The upper back cover of our indoor robot is also its service side. Heights are from the floor, depths backward from the seam with the front half.

- It spans from a 3 mm skirt ending at 690 to a collar at 1,208. Electronics reach 136 mm deep.
- M4 points on both sides: skirt 676, frame 722 and 1,105, all 18 deep; seam strips 850 and 980, 13 deep.
- Two 18 mm handle posts come through 125 mm to each side, 723 high. The handle is lifted with 250 N, none of which may reach the cover.
- Technicians reach fuses, computer and screen plugs round a centre 900 high. A flat cover, 246 mm square, closes this, with M4 screws at 224 x 224.
- At 1,056 high sit a stop button in the middle, and a main switch (both 22 mm necks) and a 16 mm charge socket 62 mm either side.

We need 300 a year.

Switches and a flat cover need a flat wall, and the body is round. I vacuum form the shell in ABS, about 3 mm thick, with a raised pad whose flat face, about 260 x 320 mm, lies 170 mm deep. It holds the controls and the service opening together, with its sides sloped 24 degrees to leave the tool.

The opening is 222 mm square, as large as the cover allows with a 12 mm lap. Its corners have a 25 mm radius. With square ones, the screw holes at 224 x 224 mm would break into the opening; now about 9 mm of wall remains.

The handle's posts pass 26 mm holes with 4 mm of air all round, so the lift stays in the frame. The frame holes are 12 mm, to take up the scatter of forming. Below 708 mm the wall steps in and laps behind the skirt. The lap and the cover's corners have 6 mm holes for M4 rivet nuts.

CAD program (build123d, mm):

```python
"""Torso rear."""

import functools
import math
from bisect import bisect
from build123d import *

WALL, DRAFT, SEAM_GAP = 3, 3, 0.6
WAIST_Z = 690
TORSO_Z = 1208
COLUMN = [(0, 220, 130, 256, 2.6, 6), (28, 231, 135, 268, 2.6, 6), (80, 244, 140, 280, 2.6, 5.6), (135, 249, 142, 285, 2.6, 5),
          (180, 249, 142, 285, 2.6, 4.5), (265, 243, 142, 270, 2.7, 3.6), (380, 230, 141, 186, 2.9, 2.7), (520, 218, 140, 170, 3.1, 2.8),
          (660, 214, 140, 166, 3.2, 3), (745, 214, 140, 163, 3.2, 3), (880, 204, 140, 158, 3.2, 3), (1060, 206, 140, 152, 3.2, 3),
          (1130, 206, 140, 146, 3.2, 3), (1162, 194, 137, 134, 3.1, 2.9), (1183, 160, 130, 112, 2.8, 2.6), (1194, 108, 121, 84, 2.4, 2.3),
          (1202, 70, 114, 66, 2.1, 2), (1212, 58, 109, 57, 2, 2), (1235, 52, 104, 52, 2, 2)]
NOSE = [(0, 214, 220, 2.1), (28, 225, 229, 2.1), (75, 237, 237, 2.2), (135, 244, 255, 2.3), (180, 241, 252, 2.3), (225, 228, 237, 2.3),
        (270, 200, 208, 2.2), (310, 160, 168, 2.1), (335, 122, 134, 2), (380, 40, 60, 2)]
CREASE = 10
LEDGE_Z, LEDGE, LEDGE_ANGLE, LEDGE_ABOVE, LEDGE_BELOW = 54, 19, 48, 12, 26  # nose and ledge shape only the front half of the body
LAP_Z, JOGGLE_Z, LAP_SCREW_Z = 662, 708, 676  # the torso steps in and laps behind the skirt
LAP_RELIEF = 3  # further in at its crowns, where a forming keeps most of its sheet; the flanks spring
LAP_ROWS = (630, LAP_Z, WAIST_Z)
TORSO_ROWS = (JOGGLE_Z, 726, *range(745, 1091, 23), 1112, 1130, 1143, 1155, 1165, 1174, 1180, 1185, 1188, 1191, 1194, 1197, 1200, 1204, 1211, 1221, 1232)
TAB_Y = 18
TAB_GAP = 0.28
SHELL_HOLE = 12
SEAM_HOLE = 5
TORSO_SCREW_Z = (722, 1105)
STRIP_SCREW_Y = 13
STRIPS = {"hem": (32, 128, (60,)), "skirt": (174, 656, (280, 420, 555)), "torso": (746, 1090, (850, 980))}  # bottom, top and screws
PAD_ROOT, PAD_DRAFT, PAD_CORNER, PAD_EDGE = 85, 24, 30, 8  # flat pads on the back
PANEL_Y, PANEL_Z, PANEL = 170, 929, (270, 330)
HANDLE_POST = (18, 58)
HANDLE_HOLE = 26
COVER_Z = 900
COVER_SCREWS = 224
COVERWAY = 222
COVERWAY_CORNER = 25
CONTROLS_Z, CONTROLS = 1056, ((0, 22.3), (-62, 22.3), (62, 16.2))  # x and hole of stop button, main switch and charge socket
TUBE = 30
MAST_X = 125
MAST_Y = -85
ARM_L = 180
TRAY_Z = 738
RIVET_NUT = {4: (6, 10), 5: (7, 12)}  # hole, length
UP = (0, 0, 1)
BACK = (0, 1, 0)
STANDING, HANGING = (Align.CENTER, Align.CENTER, Align.MIN), (Align.CENTER, Align.CENTER, Align.MAX)


def facing(at, way):
    """A place whose z points that way; its y points up if the way is level."""
    way = Vector(way).normalized()
    return Location(Plane(Vector(at), (1, 0, 0) if abs(way.Z) > 0.999 else Vector(UP).cross(way), way))


def grid(w, h, x=0, y=0, z=0):
    """The corners of a rectangle, or the ends of a line if one size is 0."""
    return [Pos(x + i * w / 2, y + j * h / 2, z) for i in ((-1, 1) if w else (0,)) for j in ((-1, 1) if h else (0,))]


def on(bases, places):
    return [base * place for base in bases for place in places]


def lifted(places, z):
    return [place * Pos(0, 0, z) for place in places]


def holes(places, d, depth, above=0.0):
    with Locations(*lifted(places, above)):
        Cylinder(d / 2, depth + above, align=HANGING, mode=Mode.SUBTRACT)


def along(rows, z):
    """The sizes at height z, on curves that pass through the rows and never overshoot them."""
    k = min(max(bisect([row[0] for row in rows], z) - 1, 0), len(rows) - 2)
    rate = lambda i, c: (rows[i + 1][c] - rows[i][c]) / (rows[i + 1][0] - rows[i][0])

    def slope(i, c):
        p, q = rate(max(i - 1, 0), c), rate(min(i, len(rows) - 2), c)
        return 2 * p * q / (p + q) if p * q > 0 else 0

    h = rows[k + 1][0] - rows[k][0]
    t = min(max((z - rows[k][0]) / h, 0), 1)
    return [(1 - t) ** 2 * ((1 + 2 * t) * rows[k][c] + t * h * slope(k, c)) + t * t * ((3 - 2 * t) * rows[k + 1][c] + (t - 1) * h * slope(k + 1, c))
            for c in range(1, len(rows[0]))]


def skin(side, angle, z):
    """The outside at height z, angle degrees from the middle toward +x."""
    across, out = math.sin(math.radians(angle)), math.cos(math.radians(angle))
    oval = lambda half, deep, full: (abs(across / half) ** full + (max(out, 0) / deep) ** full) ** (-1 / full)
    half, front, back, front_full, back_full = along(COLUMN, z)
    r = oval(half, back, back_full) if side > 0 else oval(half, front, front_full)
    if side < 0:
        nose = oval(*along(NOSE, z))
        r = max(r, nose) + max(CREASE - abs(r - nose), 0) ** 2 / (4 * CREASE)
        r += LEDGE * max(1 - (angle / LEDGE_ANGLE) ** 2, 0) ** 1.3 * math.exp(-((z - LEDGE_Z) / (LEDGE_ABOVE if z > LEDGE_Z else LEDGE_BELOW)) ** 2)
    return Vector(r * across * (1 - r * out * math.tan(math.radians(DRAFT)) / half), side * r * out, z)


def outward(side, angle, z):
    return (skin(side, angle + 0.2, z) - skin(side, angle - 0.2, z)).cross(skin(side, angle, z + 0.3) - skin(side, angle, z - 0.3)).normalized() * -side


def section_at(side, z, inset, level, relief=0):
    """Half the body's outline, with its crown further in by relief; it runs a little past the seam."""
    past = 90 + math.degrees(math.atan(14 / along(COLUMN, z)[0]))
    normals = {a: outward(side, a, z) for a in (past * k / 26 for k in range(-26, 27))}
    points = [skin(side, a, z) - normal * (inset + relief * (1 - normal.X ** 4)) for a, normal in normals.items()]
    if level:
        points = [Vector(p.X, p.Y, z) for p in points]
    return Wire([Edge.make_spline(points, parameters=list(range(len(points)))), Edge.make_line(points[-1], points[0])])


@functools.cache
def body(side, rows, inset=0.0, relief=0):
    """Half the body, lofted through its sections at these heights."""
    return Solid.make_loft([section_at(side, z, inset, z in (rows[0], rows[-1]), relief) for z in rows])


@functools.cache
def torso(side, inset):
    """Half the torso, with the joggle and the lap at its foot."""
    step = inset + WALL + TAB_GAP
    joggle = Solid.make_loft([section_at(side, WAIST_Z, step, True, LAP_RELIEF), section_at(side, JOGGLE_Z, inset, True)])
    return body(side, TORSO_ROWS, inset).fuse(joggle, body(side, LAP_ROWS, step, LAP_RELIEF))


def seam_angle(y, z):
    return math.degrees(math.acos(y / along(COLUMN, z)[0]))


def seam_screws(side, heights):
    """Where the screws beside the seam bear on a shell."""
    places = []
    for z in heights:
        for hand in (-1, 1):
            angle = hand * seam_angle(TAB_Y, z)
            normal = outward(side, angle, z)
            places.append(facing(skin(side, angle, z), (normal.X, normal.Y, 0)))
    return places


def strip_screws(name, hand=1, flank=1):
    """Where the rear shell's screws into a lap strip bear; flank -1 mirrors them across the seam."""
    places = []
    for z in STRIPS[name][2]:
        angle = hand * seam_angle(STRIP_SCREW_Y, z)
        at, way = skin(1, angle, z), outward(1, angle, z)
        places.append(facing((at.X, flank * at.Y, z), (way.X, flank * way.Y, way.Z)))
    return places


def pad(y, z, size, inset):
    """A drafted flat pad on the back."""
    grow = (y - PAD_ROOT) * math.tan(math.radians(PAD_DRAFT)) - inset / math.cos(math.radians(PAD_DRAFT))
    with BuildPart() as block:
        with BuildSketch(Plane(facing((0, PAD_ROOT, z), BACK))):
            RectangleRounded(size[0] + 2 * grow, size[1] + 2 * grow, PAD_CORNER + grow)
        extrude(amount=y - PAD_ROOT - inset, taper=PAD_DRAFT)
        fillet(block.faces().sort_by(Axis.Y)[-1].edges(), PAD_EDGE - inset)
    return block.part


def torso_rear_form(inset):
    return torso(1, inset).fuse(pad(PANEL_Y, PANEL_Z, PANEL, inset))


def half_shell(form, side, bottom, top):
    """The formed sheet, trimmed at the seams."""
    add(form(0))
    with Locations((0, side * (150 + SEAM_GAP / 2), bottom)):
        Box(600, 300, top - bottom, align=STANDING, mode=Mode.INTERSECT)
    add(form(WALL), mode=Mode.SUBTRACT)


LAP_FIXINGS = {side: lifted(seam_screws(side, [LAP_SCREW_Z]), -WALL - TAB_GAP) for side in (-1, 1)}
STRIP_SCREWS = {name: strip_screws(name, -1) + strip_screws(name, 1) for name in STRIPS}
COVER_FACE = facing((0, PANEL_Y, COVER_Z), BACK)
COVER_FIXINGS = grid(COVER_SCREWS, COVER_SCREWS)
CONTROL_PLACES = [facing((x, PANEL_Y, CONTROLS_Z), BACK) for x, _ in CONTROLS]
HANDLE_ROOT = facing((0, MAST_Y + TUBE / 2 + ARM_L, TRAY_Z - TUBE / 2), BACK)  # where the handle's posts stand on the frame
HANDLE_FIXINGS = grid(2 * MAST_X, 0)

with BuildPart() as shell:
    half_shell(torso_rear_form, 1, LAP_Z, TORSO_Z)
    with BuildSketch(Plane(COVER_FACE)):
        RectangleRounded(COVERWAY, COVERWAY, COVERWAY_CORNER)
    extrude(amount=2 * WALL, both=True, mode=Mode.SUBTRACT)
    for place, (_, d) in zip(CONTROL_PLACES, CONTROLS):
        holes([place], d, 6, 2)
    holes(on([HANDLE_ROOT], HANDLE_FIXINGS), HANDLE_HOLE, 0, HANDLE_POST[1])
    holes(seam_screws(1, TORSO_SCREW_Z), SHELL_HOLE, 6, 2)
    holes(STRIP_SCREWS["torso"], SEAM_HOLE, 6, 2)
    holes(LAP_FIXINGS[1] + on([COVER_FACE], COVER_FIXINGS), RIVET_NUT[4][0], 6, 2)

result = shell.part
```
